The sample dish of a laboratory balance, 20,000 a year. It lies loose on a round support and is lifted off by hand, emptied and wiped. Powder has to be poured from it to either side without spilling.

Datum: the middle of the support's floor. A ring round the floor, 45 mm in inner radius and 7 mm high, keeps the dish in place. Two wire legs rise outside it on opposite sides, their inner faces 51.5 mm from the middle; the dish is drawn out between them. In density work a platform hangs over it, about 35 mm above the floor.

It must take a beaker 50 mm across and samples up to 311 g. Chemicals get spilt on it. The dish is part of the balanced weight, so it must keep its mass for years.

Spills and wiping call for stainless 304, polished, with no coating to wear off and change the mass. The dish is blanked from 0.6 mm sheet, drawn in one stroke with its spouts, then trimmed.

It is 95 mm across the rim and 13 mm deep. The walls lean out 22°, so it clears the ring by about 2 mm and cannot wander further. A 12 mm corner radius is easy to draw and to wipe, and leaves 64 mm of flat floor for the beaker.

Two spouts on opposite sides rise at 20° and reach 56 mm from the middle. That makes 112 mm across them, and the legs leave only 103 mm, so the dish will not come out with its spouts toward the legs. It is turned until they stand at least 30° off the legs, where they reach only 49 mm to the side, then lifted over the ring and drawn out between the legs, with the handle in front.

Between the spouts a flat handle reaches out to 62 mm. It is only 0.6 mm thick and about 20 mm wide. A full dish weighs 3.5 N, with its middle some 52 mm from the fingers: 182 N·mm, or about 150 MPa, under the roughly 210 MPa at which 304 yields.

The part in CadQuery (millimetres):

```python
"""Pan."""

import math

import cadquery as cq

PAN_T, PAN_H, PAN_FLOOR_R, PAN_R, PAN_RIM, PAN_CORNER, PAN_LIP = 0.6, 13, 40, 45, 47.5, 12, 2.6
SPOUT_R, SPOUT_TIP, SPOUT_RISE, HANDLE_R, HANDLE_W = 8, 54, 20, 62, 20


def pan_form(grow):
    """All that lies over the pan's inner face (grow = 0) or its outer face (grow = PAN_T)."""
    wall_angle = math.atan2(PAN_H - PAN_T, PAN_R - PAN_FLOOR_R)
    shift = grow * math.tan(wall_angle / 2)
    floor = (PAN_FLOOR_R + shift, PAN_T - grow)
    lip = (PAN_R + shift, PAN_H - grow)
    top = PAN_H + 25 + grow
    profile = (
        cq.Sketch()
        .polygon([(0, floor[1]), floor, lip, (75 + grow, lip[1]), (75 + grow, top), (0, top), (0, floor[1])])
        .vertices(cq.selectors.NearestToPointSelector((*floor, 0)))
        .fillet(PAN_CORNER + grow)
        .reset()
        .vertices(cq.selectors.NearestToPointSelector((*lip, 0)))
        .fillet(PAN_LIP - grow)
        .reset()
    )
    form = cq.Workplane("XZ").placeSketch(profile).revolve(360, (0, 0, 0), (0, 1, 0))

    rise = math.radians(SPOUT_RISE)
    for side in 1, -1:
        plane = cq.Plane(
            origin=(0, side * SPOUT_TIP, PAN_H),
            xDir=(0, -side * math.sin(rise), math.cos(rise)),
            normal=(0, side * math.cos(rise), math.sin(rise)),
        )
        spout = cq.Workplane(plane).workplane(offset=-24).center(SPOUT_R, 0).circle(SPOUT_R + grow).extrude(28)
        form = form.union(spout)
    return form.edges("%BSPLINE or %ELLIPSE").fillet(PAN_LIP - 0.2 - grow)


handle = (
    cq.Workplane("XY", origin=(0, 0, -1))
    .polyline([
        (40, -HANDLE_W / 2 - 3),
        (HANDLE_R, -HANDLE_W / 2 + 2),
        (HANDLE_R, HANDLE_W / 2 - 2),
        (40, HANDLE_W / 2 + 3),
    ])
    .close()
    .extrude(PAN_H + 2)
    .edges("|Z and >X")
    .fillet(4)
)
blank = (
    cq.Workplane("XY", origin=(0, 0, -1))
    .circle(PAN_RIM)
    .extrude(PAN_H + 2)
    .union(cq.Workplane("XY", origin=(0, 0, -1)).ellipse(14, SPOUT_TIP + 2).extrude(PAN_H + 2))
    .union(handle)
)

result = pan_form(PAN_T).cut(pan_form(0)).intersect(blank)
```
